Inside the lid of a 4 L collecting bottle, incoming liquid must be led down and kept away from the air outlet, which opens on the other side of the lid, 37 mm from the inlet. The tube for this hangs from a barbed nipple that reaches from 12 to 25 mm below the inlet port's face, with 8.8 mm crests on an 8.3 mm root; the port's axis leans 8°, so that the lower end comes toward the middle of the lid. The surface of 4 L lies about 81 mm below the port's face, and the tube must end above it. It carries only its own weight, meets culture media and steam at 121 °C, turns with the lid inside a 69 mm neck, and is needed 3,000 times a year.

A plain length of stock tube does this job, so no mould is needed. PTFE bears the steam and the media, and a 10 x 8 mm tube stretches by 10% over the 8.8 mm barbs, enough to carry its own 3 g.

The length follows from the liquid level. The tube starts 12 mm below the port's face and is 60 mm long on its longer side, so its tip hangs about 71 mm down, 10 mm above the 4 L level. A tube 15 mm longer would dip into the liquid.

The lower end is cut at 45°, which makes the shorter side 50 mm. The tube is pushed on with this opening facing outward, away from the air outlet. The upper end is cut square.

Both cuts are made with a saw on extruded tube.

CAD program (CadQuery, mm):

```python
"""Inlet tube, drawn upside down: z = 0 is its upper end, 12 mm below the port's face, and z runs down the tube."""

import cadquery as cq

TUBE_D = 10
TUBE_BORE = 8
DIP_L = 55


def make_ring(d, bore, height):
    return cq.Workplane("XY").circle(d / 2).circle(bore / 2).extrude(height)


# ends above the 4 L level; its bevel faces away from the outlet
bevel = (
    cq.Workplane("XZ", origin=(0, 0, DIP_L))
    .polyline([(-2 * TUBE_D, 2 * TUBE_D), (2 * TUBE_D, -2 * TUBE_D), (2 * TUBE_D, 2 * TUBE_D)])
    .close()
    .extrude(TUBE_D, both=True)
)
tube = make_ring(TUBE_D, TUBE_BORE, DIP_L + TUBE_D).cut(bevel)

result = tube
```
